Gives a robotic mower's drive wheel its grip on wet grass, on slopes up to 40 per cent.

- Wheel rim: glass-filled polypropylene, 43.4 mm wide. Its outer radius is 103 mm at the inner face and 102.4 mm at the outer face.
- The axle lies 113 mm above the ground, which sets the rolling radius.
- Weight on the wheel: 35 N, with knocks of 100 N.
- Torque: 2.7 N m on the steepest slope, 4.5 N m at most, in both directions. It must not creep round the rim.
- Speed: 35 rpm.
- Outdoors all season: sun, water, sap and grit. Cut grass should fall out of the tread.
- Two wheels on each mower, 40,000 a year.

Grip on wet turf comes from edges that dig in, so most of the 10 mm between rim and ground goes into lugs. A band about 4 mm thick covers the rim, and the lugs stand 6 mm above it.

There are two rows of 24 lugs, each from the middle of the tread to one edge. The rows are offset by half a pitch, so a fresh lug bites every 7.5 degrees. The lugs are 7 mm wide at the crest and grow wider at the root. Towards the edges they get lower and narrower, so both mould halves draw from a parting at the middle of the tread.

The tyre is TPE moulded straight on to the wheel, in a grade that bonds to polypropylene. At 4.5 N m the rim carries 44 N over about 28,000 mm², far below 0.01 MPa, so it needs neither glue nor keys. A separate stretched tyre could creep.

The model, in FreeCAD:

```python
"""Tyre."""

import FreeCAD as App
import Part
from FreeCAD import Vector

WHEEL_R = 113
WHEEL_W = 44
RIM_R = 103
TYRE_R = 107
LUGS = 24

RIM_FACE = 43.4

middle = WHEEL_W / 2
axis = Vector(0, 0, 1)


def rounded(cone, z):
    """The cone with its circular edge at height z rounded."""
    return cone.makeFillet(1.5, [e for e in cone.Edges if abs(e.CenterOfMass.z - z) < 0.01])


def lug(top, width, z):
    """A lug's outline at height z."""
    return Part.makePolygon([
        Vector(TYRE_R - 2, -width / 2 - 1, z),
        Vector(top, -width / 2, z),
        Vector(top, width / 2, z),
        Vector(TYRE_R - 2, width / 2 + 1, z),
        Vector(TYRE_R - 2, -width / 2 - 1, z),
    ])


# Each half has its seam under a lug, so that the tread between lugs stays whole
lower = rounded(Part.makeCone(TYRE_R - 0.6, TYRE_R, middle), 0)
lower = lower.rotated(Vector(0, 0, 0), axis, 180 / LUGS)
upper = rounded(Part.makeCone(TYRE_R, TYRE_R - 0.6, RIM_FACE - middle, Vector(0, 0, middle)), RIM_FACE)
bore = Part.makeCone(RIM_R, RIM_R - 0.6, RIM_FACE)
tyre = lower.fuse(upper).cut(bore)

lugs = []
for start, edge in ((0, 42), (180 / LUGS, 1.4)):
    block = Part.makeLoft([
        lug(WHEEL_R, 7, middle),
        lug(WHEEL_R - 0.6, 6.2, edge + (2.5 if edge < middle else -2.5)),
        lug(WHEEL_R - 3.5, 5.8, edge),
    ], True, True)
    for k in range(LUGS):
        lugs.append(block.rotated(Vector(0, 0, 0), axis, start + k * 360 / LUGS))

result = tyre.multiFuse(lugs)
Part.show(result)
```
